- Gives a swivel castor a firm seat under a steel stand.
- Above: the flat underside of a 50 mm square steel tube, running lengthways over the middle of the pad.
- Below: the castor's plate, 77 × 67 mm and 2.5 mm thick, with four holes for M6 on 61.5 × 51.5 mm. The longer side lies along the tube.
- The screws go in from below, and the castor must be replaceable. Above the holes there is no room for nuts, as the tube partly covers them.
- Load: up to 650 N, with the wheel trailing 30 mm behind its pivot.
- The stand is powder coated as one piece.
- 400 a year.

The tube is narrower than the castor's plate and covers part of each screw hole, so the pad must hold the threads itself. That sets its thickness. An M6 × 10 screw passes the castor's 2.5 mm plate and leaves 7.5 mm, more than one diameter of thread. In an 8 mm pad it stops 0.5 mm short of the tube.

The outline is 92 × 76 mm with 5 mm corners. It backs the whole castor plate and leaves a margin of 7.5 mm at the ends and 4.5 mm at the sides. It also stands 13 mm out on each side of the tube, which gives the welder a ledge for a fillet. The screw holes come up through this ledge right at the tube's side, and weld run over them would fill the threads. So each side gets one fillet 40 mm long, midway between its two holes, which are 55.5 mm apart edge to edge; that keeps the weld over 7 mm from each.

It is cut by laser from S235, which welds to the tube, then drilled and tapped M6 in a jig. The threads are masked when the stand is coated.

The model, in FreeCAD:

```python
"""Stand castor pad."""

import FreeCAD as App
import Part
from FreeCAD import Vector

UP = Vector(0, 0, 1)


def pair(half, middle=0):
    return (middle - half, middle + half)


CASTOR_HOLES = (61.5, 51.5)
CASTOR_SCREWS = [Vector(x, y, 0) for x in pair(CASTOR_HOLES[0] / 2) for y in pair(CASTOR_HOLES[1] / 2)]
STAND_CAP_T = 8


def block(xs, ys, zs, r):
    """A cuboid between these limits, with its upright edges rounded."""
    solid = Part.makeBox(xs[1] - xs[0], ys[1] - ys[0], zs[1] - zs[0], Vector(xs[0], ys[0], zs[0]))
    upright = [e for e in solid.Edges if e.BoundBox.XLength < 0.01 and e.BoundBox.YLength < 0.01]
    return solid.makeFillet(r, upright)


def castor_seat(t):
    pad = block(pair(46), pair(38), (0, t), r=5)
    return pad.cut([Part.makeCylinder(6 / 2, t, p, UP) for p in CASTOR_SCREWS])


def make_stand_castor_pad():
    return castor_seat(STAND_CAP_T)


result = make_stand_castor_pad()
Part.show(result)
```
